If its control fails, a robot arm runs into end stops, and a soft block has to take up the blow. Four blocks sit on each arm, 4,000 a year. Each is held by one M6 screw on a flat iron pad, 36 mm long and 47 mm wide, that ends at an upright lug 30 mm high. The screw's axis is 10 mm from the lug. A steel spacer, 9 mm across and 4 mm high, carries the screw's 12 mm washer, so that the screw doesn't squeeze the block. A metal stop strikes the end away from the lug and drives the block against it. The worst run, at full speed, brings 570 J to one block. Oil, grease and some spatter reach it, and a fitter changes it with one key.

Taking 570 J on so small a pad needs as much soft material as the place holds. I fill it with one solid block of polyurethane of 60 Shore D, 36 x 44 x 30 mm, cast in a two-part mould with 2° of draft. It stands oil and grease.

The back is flat and lies on the lug, but for 1 mm of draft at the top. The lug takes the thrust; the screw only keeps the block in place. Beyond the washer's edge 36 - 10 - 6 = 20 mm of polyurethane are left to be crushed. The front narrows from 44 to 20 mm over its last 14 mm, so that the push starts softly and rises as the full width comes in.

The hole is 8.7 mm, snug on the 9 mm spacer. Above the spacer it opens to 13 mm for washer and key. The top edges are rounded by 2.5 mm.

The block holds about 35 cm³, so the worst blow is some 16 J/cm³. That is too much for NBR. Crushed by 20 mm, to 16 / 36 = 0.444 of its length, a block stores about E / 6 x (0.444² + 2 / 0.444 - 3) = 0.28 E in each unit of volume. Even hard NBR of 90 Shore A, with E about 20 MPa, so takes only 0.28 x 20 x 35 = 200 J, and the stop runs on into the screw with the other 370 J. With E about 80 MPa, polyurethane of 60 Shore D can take 0.28 x 80 x 35 = 780 J in the same shape. The worst blow crushes it by about 18 mm, to half its length, and its push then reaches some 80 / 3 x (1 / 0.5² - 0.5) x 35,000 / 36 = 91,000 N. The robot's stop is made for 130 kN. That is still a lot for so small a block: it has to be tested, and the block changed after such a run.

The part in CadQuery (millimetres):

```python
"""Damper, cast in polyurethane of 60 Shore D. Its flat back, at -x, lies against the lug. The screw's axis is x = y = 0, and the pad is z = 0."""

import cadquery as cq

DAMPER = (36, 44, 30)
DAMPER_SCREW = 10  # from the lug, which leaves the damper 20 of stroke
DAMPER_SPACER = (6.4, 9, 4)  # the screw is tightened on it, not on the polyurethane

height = DAMPER[2]
hole, floor = (DAMPER_SPACER[1] - 0.3) / 2, DAMPER_SPACER[2]
back, tip, y = -DAMPER_SCREW, DAMPER[0] - DAMPER_SCREW, DAMPER[1] / 2

shape = (
    cq.Sketch()
    .polygon([(back, -y), (tip - 14, -y), (tip, -10), (tip, 10), (tip - 14, y), (back, y), (back, -y)])
    .vertices("<Y or >Y")
    .fillet(8)
    .reset()
    .vertices(">X")
    .fillet(6)
    .reset()
)

block = cq.Workplane("XY").placeSketch(shape).extrude(height, taper=2).faces(">Z").edges().fillet(2.5)

bore = (
    cq.Workplane("XZ")
    .polyline([(0, 0), (hole, 0), (hole, floor), (6.5, floor), (7, height), (0, height)])
    .close()
    .revolve(360, (0, 0, 0), (0, 1, 0))
)

result = block.cut(bore)
```
